Needed: the lower left corner of a driverless truck's body, around a swivel castor. It also takes the outer end of the castor's support. Positions are from the steering axis, the centreline and the floor.

- Mast channel: outer face 375 mm left, reaching forward to 62 mm behind the axis. The part ends against it.
- Inner wall: 205 to 215 mm left, front edge 172 mm ahead. The part ends there too.
- Deck underside at 325 mm; a bumper ledge joins at 48 mm.
- Castor support: meets the part 444 mm left, 8 to 88 mm ahead, 216 to 231 mm high. It pushes up with 2.7 kN when the castor bottoms.
- The castor sweeps a 92 mm radius about a point 48 mm ahead and 340 mm left.
- A front hatch lies 180 mm ahead on four M6 screws, 222 mm left, at 90, 160, 230 and 300 mm.
- The bumper ledge's edge limits the part to 471 mm left and 214 mm ahead.
- 200 a year; knocks from pallets are likely.

One strip of 8 mm S235, laser-cut and folded, makes flank, corner and front without a seam. It stands 277 mm high between bumper ledge and deck, and is welded to both, to the mast channel, the inner wall and the castor support.

Three bends of 10 mm inner radius shape it. A right-angled one at the back turns a 77 mm flange in to the mast channel, which closes the box and stiffens the flank. Two of 45 degrees cut the front corner off by 85 x 85 mm. The castor still has 104 mm to the inside of that facet, 12 mm more than it sweeps.

The flank's inner face is 444 mm from the centreline, where the castor support ends. Its 2.7 kN acts in the plane of the sheet, where the strip is deepest.

At 8 mm the sheet also takes the hatch's M6 threads directly, without nuts that a fitter could not reach. They are tapped after welding.

The model, in OpenSCAD:

```openscad
// Left skirt. x is forward from 60 mm behind the steering axis, y to the left from the centreline, z up from the lower edge, 48 mm above the floor.

$fn = 96;
eps = 0.01;

FACET = 85;
DECK_Z = 325;
SKIRT_X = 240;
SKIRT_Y = 452;
SKIRT_BACK = -40;
SKIRT_END = 200;
SKIRT_T = 8;
SKIRT_R = 10;  // inner bend radius
SKIRT_LOW = 48;
HATCH_HOLES = [for (z = [90, 160, 230, 300]) [222, z]];
HATCH_HOLE_D = 6;
RAIL_Y = 375;


// The area from the centreline out to the skirt, drawn in to the centres of its bends.
module core() {
    offset(delta = -(SKIRT_R + SKIRT_T))
        polygon([
            [SKIRT_BACK, 0],
            [SKIRT_BACK, SKIRT_Y],
            [SKIRT_X - FACET, SKIRT_Y],
            [SKIRT_X, SKIRT_Y - FACET],
            [SKIRT_X, 0]
        ]);
}


// The bent strip, open towards the centreline.
module strip() {
    difference() {
        offset(r = SKIRT_R + SKIRT_T) core();
        offset(r = SKIRT_R) core();

        // rear end, at the rail
        translate([SKIRT_BACK - eps, -eps])
            square([SKIRT_T + 2 * eps, RAIL_Y + eps]);

        // front end
        translate([SKIRT_BACK - eps, -eps])
            square([SKIRT_X - SKIRT_BACK + 2 * eps, SKIRT_END + eps]);
    }
}


module skirt() {
    difference() {
        linear_extrude(DECK_Z - SKIRT_LOW) strip();

        for (hole = HATCH_HOLES)
            translate([SKIRT_X + eps, hole[0], hole[1] - SKIRT_LOW])
                rotate([0, -90, 0])
                    cylinder(d = HATCH_HOLE_D, h = SKIRT_T + 2 * eps);
    }
}


skirt();
```
